In each pole of a disconnector two copper blades, 4 mm thick, swing together on one hinge bolt. Near the hinge something has to keep the pair in line and stop the blades closing up. Three per switch, 9,000 a year.

The blades clasp a 5 mm tongue and must keep pressing on it as it wears. Each has a slot 24 mm from the hinge axis, 6.2 mm across the blade and 4.2 mm along it, with 0.3 mm corner radii.

Between the blades there is room 8 mm either side of their centreline, up to 27 mm from the hinge. The tongue's corners sweep a radius of 21.5 mm and must pass.

In a short circuit each blade may peak at 17 kA. At 9 mm spacing they attract each other with 2 x 10⁻⁷ x 17,000² / 0.009 = 6.4 N/mm, so at most 320 N over 50 mm. Indoors, -60 to +40 °C.

A flat key does this job straight off the press, while a round pin with shoulders would need turning. It is blanked from 4 mm mild steel and zinc-plated.

The middle is 10 mm wide and 4.8 mm long. That is 0.2 mm less than the tongue, so that the blades press on the tongue and not on the key, even after some wear. The ends are 6 mm wide and fit the blades' slots with 0.1 mm all round. The shoulders keep the key from sliding out either way.

Over the last 1 mm before the shoulders each end narrows from 6 to 5 mm. With straight ends, none of that 0.2 mm could be used. The 0.3 mm radius at the root of each shoulder would reach past the slot's clearance, which at the slot's rounded corners is only √(0.3² - 0.2²) - 0.2 = 0.024 mm. There a square slot edge would land on the root radius 0.3 - √(0.3² - 0.276²) = 0.18 mm above the shoulder, on both blades. The key would then hold them 4.8 + 2 x 0.18 = 5.16 mm apart, off the 5 mm tongue.

The neck is 0.5 mm deep on each side and its flanks meet the shoulders at 63.4°. There the root radius takes up 0.3 / tan(63.4° / 2) = 0.49 mm of the shoulder, so it ends within the 6 mm width. The slots' edges land on the flat, and the blades need no chamfer. Beyond the neck the full width still guides each blade over 3 mm of its thickness.

After the rounded outer corner and the slot's clearance, each shoulder bears on about 1.4 x 4 mm. The full 320 N gives 320 / (2 x 1.4 x 4) = 29 MPa, which copper takes easily.

Overall length is 15 mm, so each end stands 1 mm out of the closed pair. The key's inner face lies 22 mm from the hinge, 0.5 mm outside the tongue's sweep.

CAD program (build123d, mm):

```python
"""Spacer pin."""

from build123d import *

PIN_W, PIN_T, PIN_L, PIN_BODY, PIN_GAP = 6, 4, 15, 10, 4.8  # a flat key; its shoulders lie between the blades
PIN_NECK, PIN_NECK_L = 0.5, 1  # the ends narrow at the shoulders, to keep the root radii clear of the slots' edges


def both_sides(half):
    """An outline that is symmetric about the y axis, from its right half."""
    return half + [(-x, y, r) for x, y, r in reversed(half)]


def both_ends(half):
    """An outline that is symmetric about the x axis, from its upper half."""
    return half + [(x, -y, r) for x, y, r in reversed(half)]


KEY = both_sides(both_ends([(PIN_W / 2, PIN_L / 2, 1), (PIN_W / 2, PIN_GAP / 2 + PIN_NECK_L, 0),
                            (PIN_W / 2 - PIN_NECK, PIN_GAP / 2, 0.3), (PIN_BODY / 2, PIN_GAP / 2, 0.5)]))


def outline(corners, holes=()):
    with BuildSketch() as sketch:
        Polygon(*[(x, y) for x, y, _ in corners], align=None)
        for x, y, radius in corners:
            if radius:
                fillet(sketch.vertices().sort_by_distance((x, y, 0))[0], radius)
        for x, y, d in holes:
            with Locations((x, y)):
                Circle(d / 2, mode=Mode.SUBTRACT)
    return sketch.sketch


corners = KEY
holes = []
thickness = PIN_T

with BuildPart() as piece:
    extrude(outline(corners, holes), thickness, dir=(0, 0, 1))

result = piece.part
```
